In a small plastic gearbox this double gear links the second stage to the output. It turns on a fixed 2 mm steel pin. Heights are along that pin from the gearbox's middle plane, positive toward the output.

All teeth are module 0.5 with a 20° pressure angle, and both mating gears are acetal on one parallel axis 12 mm away. A 16-tooth gear, profile shift +0.15, drives it at 2:1; its teeth run from −2.5 to 5.3. It drives a 36-tooth gear, shift −0.3, at 3:1, with teeth from 5.5 to 7.6. On the pin, a neighbour's boss ends at 3.2 and the case wall stands at 8.1. A motor pinion below reaches 2.9. The delivered torque is 0.027 N m at stall. The box is greased once for life. Make 16,000 a year.

The two ratios and the 12 mm centre distance settle the teeth: 32 to meet the 16, and 12 to drive the 36. Their shifts, −0.15 and +0.3, cancel those of the mates, so both meshes keep the standard centre distance. The positive shift also thickens the roots of the small pinion.

PA6 is the choice because both mates are acetal, and unlike plastics wear better together. The gear is moulded with both rows of teeth in one mould half. The smaller row stands on the larger, so it draws out one way.

The 32 teeth lie from 3.3 to 4.9, clear of the motor pinion. The 12 teeth run on to 7.9 and cover the output gear's whole face. At stall they carry 0.027 / 0.003 = 9 N, about 34 MPa at the root over 2.1 mm of face. The 2.1 mm bore is parallel, without draft, so the gear can't rock on its pin.

The model, in CadQuery:

```python
"""Third gear."""

import math
import cadquery as cq

LEAD_IN = 0.3
MODULE, PRESSURE_ANGLE, BACKLASH = 0.5, 20, 0.1
SMALL = 12
MID_LARGE = 32
SHIFT, MID_SHIFT = 0.3, 0.15
THIRD_Z = (3.3, 4.9, 7.9)
GEAR_BORE = 2.1  # with the shaft's bearings, the centres open by 0.15: contact ratio 1.2
sin, cos, tan = (lambda a, f=f: f(math.radians(a)) for f in (math.sin, math.cos, math.tan))


def level(z):
    return cq.Workplane("XY", origin=(0, 0, z))


def turned(point, angle):
    return (point[0] * cos(angle) - point[1] * sin(angle), point[0] * sin(angle) + point[1] * cos(angle))


def turning(outline):
    """A solid of revolution about z from (radius, height) corners."""
    return cq.Workplane("XZ").polyline(outline).close().revolve(360, (0, 0, 0), (0, 1, 0))


def gear_bore(start, end):
    """A gear's bore is parallel, so that the gear can't rock on its pin."""
    r = GEAR_BORE / 2
    return turning([(0, start), (r + LEAD_IN, start), (r, start + LEAD_IN), (r, end - LEAD_IN), (r + LEAD_IN, end), (0, end)])


def spur(plane, teeth, shift):
    """Involute teeth; the first points along x."""
    pitch_r = MODULE * teeth / 2
    base, tip, root = pitch_r * cos(PRESSURE_ANGLE), pitch_r + MODULE * (1 + shift), pitch_r - MODULE * (1.25 - shift)
    middle = (max(root, base) + tip) / 2
    involute = lambda r: math.sqrt((r / base) ** 2 - 1) - math.acos(base / r)
    half = lambda r: math.degrees((math.pi / 2 + 2 * shift * tan(PRESSURE_ANGLE)) / teeth - BACKLASH / (4 * pitch_r) + involute(pitch_r) - involute(max(r, base)))
    at = lambda r, side, k: turned((r, 0), k * 360 / teeth + side * half(r))

    outline = plane.moveTo(*at(root, -1, 0))
    for k in range(teeth):
        if k > 0:
            outline = outline.lineTo(*at(root, -1, k))
        outline = (
            outline.threePointArc(at(middle, -1, k), at(tip, -1, k))
            .lineTo(*at(tip, 1, k))
            .threePointArc(at(middle, 1, k), at(root, 1, k))
        )
    return outline.close()


foot, web, top = THIRD_Z
gear = (
    spur(level(foot), MID_LARGE, -MID_SHIFT).extrude(web - foot)
    .union(spur(level(web), SMALL, SHIFT).extrude(top - web))
    .cut(gear_bore(foot, top))
)

result = gear
```
